- Holds down the sprung filter lid of a pool cleaner. A finger slides it forward to free the lid, and the lid must snap shut when pushed down.
- Datum: front edge of the lid's lip when shut; x forward, z up from the deck's base.
- Lip: 28 mm wide, top at z 5.5, its lower front edge bevelled by 2 mm. A spring lifts it with about 4 N.
- Guide walls 22.4 mm apart, from x 3 to 36. Base at z 0, ceiling at z 8.
- A window in the ceiling plate, x 8 to 16 and 18.8 wide, opens to the deck's top at z 10.5.
- Return spring: Ø5, 28 mm free, about 0.5 N/mm. It rests on a wall at x 35.5, between fixed cheeks that start at x 31.
- Wet, sandy, chlorinated. One per cleaner, 20,000 a year.

It slides in grit and water with no grease, so I choose acetal, moulded in one piece with its thumb tab.

The plate is 22 mm wide, 28 mm long and 2 mm thick. Shut, it reaches 3 mm over the lip with 0.25 mm of clearance. The tab is 3 mm thick in a window of 8 mm, so the travel is 5 mm and the lip comes free with 2 mm to spare. Even then the front end stays 1 mm short of the fixed cheeks.

The upper corner of the rear edge is bevelled, so a lid pressed down pushes the latch forward and snaps under it. Ribs below the plate slide on the base. One of them is the spring's seat, at x 13.5, and leaves the spring 22 mm. The spring then pushes back with 3 N at first and 5.5 N at the end. Until the lip is free, its 4 N presses the latch against the ceiling, and friction of about 0.2 on both faces adds 1.6 N. So the finger feels about 4.6 N at first, and 6 N at most, just before the lip comes free. The tab stands 4 mm above the deck, with rounded upper edges.

The model, in build123d:

```python
"""Latch. Its x counts from its own rear edge, which lies at x -3 of the brief when shut; the deck's base, the brief's z 0, is at z 19 here."""

from functools import cache
from math import atan2, degrees, dist, radians, tan
from build123d import *

WALL = 2.5
RIB = 1.6
DRAFT = 0.6
TRAY_H, DECK_H, DECK_SKIRT_H = 19, 29.5, 24.5
LATCH_U = 110
LATCH_L = 28
LATCH_W = 22
THUMB_U = 11
THUMB_W = 18
SPRING_D = 5
SPRING_U = 126.5
ADD = Mode.ADD
MIDDLE = [(0, 0)]


def lean(depth, draft=DRAFT):
    """How far a drafted wall comes in over this depth."""
    return abs(depth) * tan(radians(draft))


def rounded(size, r=0):
    def outline(grow):
        with BuildSketch() as sketch:
            if r:
                RectangleRounded(size[0] + 2 * grow, size[1] + 2 * grow, max(r + grow, 0.2))
            else:
                Rectangle(size[0] + 2 * grow, size[1] + 2 * grow)
        return sketch.sketch.face()

    return outline


def cornered(points):
    """A polygon through points that run anticlockwise."""

    def outline(grow):
        corners = [Vector(*p) for p in points]
        out = [(b - a).normalized().cross(Vector(0, 0, 1)) for a, b in zip(corners, corners[1:] + corners[:1])]
        return Face(Wire.make_polygon([p + (out[k - 1] + out[k]) * (grow / (1 + out[k - 1].dot(out[k]))) for k, p in enumerate(corners)]))

    return outline


def lofted(wires):
    """A ruled loft, whose flat faces are true planes."""
    faces = Solid.make_loft(wires, True).faces()
    flat = lambda face: face.geom_type == GeomType.BSPLINE and face.is_planar
    return Solid(Shell([Face(face.outer_wire()) if flat(face) else face for face in faces]))


def drafted(outline, z0, z1, draft=DRAFT):
    if not draft:
        return Solid.extrude(outline(0).moved(Pos(0, 0, z0)), (0, 0, z1 - z0))
    return lofted([outline(grow).outer_wire().moved(Pos(0, 0, z)) for z, grow in ((z0, 0), (z1, -lean(z1 - z0, draft)))])


def place(solid, spots=MIDDLE, mode=ADD, on=Plane.XY):
    add([solid.moved(on.location * (spot if isinstance(spot, Location) else Pos(*spot))) for spot in spots], mode=mode)


def pad(outline, z0, z1, spots=MIDDLE, draft=DRAFT, mode=ADD, on=Plane.XY):
    place(drafted(outline, z0, z1, draft), spots, mode, on)


def rib_solids(lines, z0, z1, t=RIB):
    return [drafted(rounded((dist(a, b), t)), z0, z1).moved(Location(((a[0] + b[0]) / 2, (a[1] + b[1]) / 2), degrees(atan2(b[1] - a[1], b[0] - a[0])))) for a, b in lines]


def ribs(lines, z0, z1, t=RIB, mode=ADD):
    add(rib_solids(lines, z0, z1, t), mode=mode)


def span(x, y):
    """The rectangle between two x and two y."""
    return cornered([(min(x), min(y)), (max(x), min(y)), (max(x), max(y)), (min(x), max(y))])


LATCH_FOOT, LATCH_UNDER, LATCH_TOP = TRAY_H + 0.1, DECK_SKIRT_H + 0.25, DECK_H - WALL - 0.2


@cache
def make_latch():
    seat, rail = SPRING_U - LATCH_U, LATCH_W / 2 - RIB / 2
    with BuildPart() as latch:
        with BuildSketch(Plane.XZ):
            Polygon((0, LATCH_UNDER), (LATCH_L, LATCH_UNDER), (LATCH_L, LATCH_TOP), (1.7, LATCH_TOP), (0, LATCH_UNDER + 0.5), align=None)
        extrude(amount=LATCH_W / 2, both=True)
        ribs([((6, y), (LATCH_L, y)) for y in (-rail, rail)] + [((seat - RIB / 2, -rail), (seat - RIB / 2, rail))], LATCH_UNDER, LATCH_FOOT)
        ribs([((seat - 1, s * (SPRING_D / 2 + 1)), (LATCH_L, s * (SPRING_D / 2 + 1))) for s in (-1, 1)], LATCH_UNDER, LATCH_FOOT)
        pad(span((THUMB_U, THUMB_U + 3), (-THUMB_W / 2, THUMB_W / 2)), LATCH_TOP, DECK_H + 4)
        fillet(latch.edges().group_by(Axis.Z)[-1], 0.8)
    return latch.part


result = make_latch()
```
